We need the link between a hand knob on top of a mower's sealed cover and the ring below that sets the cutting height. The datum is the ring's top face, on the common axis.

The ring offers two bosses for 3.5 mm screws, at 46 mm radius, 18° either side of the front. The cover has a sleeve round the axis, 16.4 mm in bore, from 8 to 16 mm up. An O-ring of 2 mm cord lies in its lower end, in a gland that is open downward and 19 mm wide. The knob is put on after the cover; it rests 32 mm up, and must go on one way round only, because it carries the height scale.

The part turns 112.5° each way with up to 2 N m. A 5 mm cable rises from inside the ring at the back, and must stay free throughout. At the top of its travel the motor cup's rim, about 35 mm in radius, stops against the part's underside. 10,000 a year.

The cable decides the shape. A bridge right across the ring would sweep through it, so the arm reaches to one side only. At the outer end its edge is about 24° from its middle, and at 112.5° it is still more than 30° short of the cable.

One-sided, it is loaded in bending and twist, hence PA6-GF30, moulded, with a 3.5 mm plate and a 2.6 mm rib out to each screw. At 46 mm radius, 2 N m is only 43 N. The plate also passes over the cup's rim and forms the upper stop.

The spindle is about 16 mm in diameter where it turns in the sleeve. At its foot a low rim, 18.6 mm across, closes the gland from below and keeps the O-ring in.

Above the sleeve the spindle steps down to 12.6 mm with two flats, 4.0 and 4.8 mm from the centre. Because they differ, the knob fits one way only. A cored hole in the tip takes the knob's screw, and the thick lower part is hollowed from below to keep the walls even.

The model, in CadQuery:

```python
"""Height arm. z = 0 lies on the ring. It is one-sided, so that the cutter's lead leaves the cup behind it."""

import math
import cadquery as cq

SIDES = (-1, 1)
LEAST_DRAFT = 0.7  # degrees, on ribs, bosses and bores
PILOT, PILOT_DRAFT = {2.2: 1.8, 3.5: 2.9, 4.2: 3.5}, 0.55  # mouths of the cored holes for thread-forming screws
RING_Z = 146
RING_H = 44
RING_EAR_R = 46
RING_EAR_ANGLE = 18
ARM_T, SPINDLE_D, SPINDLE_TIP_D, SPINDLE_FLATS = 3.5, 16, 12.6, (4, 4.8)
SLEEVE_Z = 198
SPINDLE_STEP_Z = 208
SPINDLE_TOP_Z = 222


def lean(height, angle=LEAST_DRAFT):
    """How far a drafted wall moves over its height."""
    return height * math.tan(math.radians(angle))


def polar(r, angle):
    return r * math.cos(math.radians(angle)), r * math.sin(math.radians(angle))


def peg(x, y, z0, z1, d, draft=LEAST_DRAFT):
    """A round boss or hole of diameter d at z0, which narrows toward z1 (widens, with a negative draft)."""
    h = abs(z1 - z0)
    return cq.Solid.makeCone(d / 2, d / 2 - lean(h, draft), h, cq.Vector(x, y, z0), cq.Vector(0, 0, z1 - z0))


def pilot(x, y, z0, z1, screw):
    return peg(x, y, z0, z1, PILOT[screw], PILOT_DRAFT)


def rib(a, b, root, tip, t, draft=LEAST_DRAFT):
    """A drafted rib from a to b, t thick at the height root."""
    a, b = cq.Vector(*a), cq.Vector(*b)
    way = (b - a).normalized()
    side, slim = cq.Vector(-way.y, way.x, 0), lean(abs(tip - root), draft)

    def ends(z, less):
        corners = ((a, 1, 1), (a, 1, -1), (b, -1, -1), (b, -1, 1))
        points = [p + way * (e * less) + side * (s * (t / 2 - less)) + cq.Vector(0, 0, z) for p, e, s in corners]
        return cq.Wire.makePolygon(points, close=True)

    return cq.Solid.makeLoft([ends(root, 0), ends(tip, slim)], True)


def flatted(d, *flats):
    """A round with a flat so far from its centre toward +x, and perhaps a second toward -x."""
    centres = [(s * (flat + d / 2), 0) for s, flat in zip((1, -1), flats)]
    return cq.Sketch().circle(d / 2).push(centres).rect(d, d, mode="s").reset()


RING_EARS = [polar(RING_EAR_R, 180 + s * RING_EAR_ANGLE) for s in SIDES]

base = RING_Z + RING_H
collar, step, top = SLEEVE_Z - 0.6 - base, SPINDLE_STEP_Z - base, SPINDLE_TOP_Z - base

plate = cq.Sketch().arc((0.0, 0.0), SPINDLE_D / 2 + 2.5, 0.0, 360.0)
for ear in RING_EARS:
    plate = plate.arc(ear, 4.5, 0.0, 360.0)
plate = plate.hull()

tip = (
    cq.Workplane("XY", origin=(0, 0, step))
    .placeSketch(flatted(SPINDLE_TIP_D, *SPINDLE_FLATS))
    .extrude(top - step, taper=0.55)
)

arm = (
    cq.Workplane("XY")
    .placeSketch(plate)
    .extrude(ARM_T, taper=1)
    .union(peg(0, 0, ARM_T, collar, SPINDLE_D + 4.6))
    .union(peg(0, 0, collar, step, SPINDLE_D + 0.1))
    .union(peg(0, 0, collar, collar + 0.6, SPINDLE_D + 2.6))  # keeps the O-ring in its gland
    .union(tip)
)
for x, y in RING_EARS:
    arm = arm.union(rib((0.18 * x, 0.18 * y), (0.86 * x, 0.86 * y), ARM_T, collar - 0.3, 2.6))

arm = (
    arm.cut(peg(0, 0, 0, collar - 3, SPINDLE_D - 2.6))
    .cut(peg(0, 0, collar - 3, step - 3, SPINDLE_D - 6.5))
    .cut(pilot(0, 0, top, step, 3.5))
)
for x, y in RING_EARS:
    arm = arm.cut(peg(x, y, ARM_T, 0, 3.9))

result = arm
```
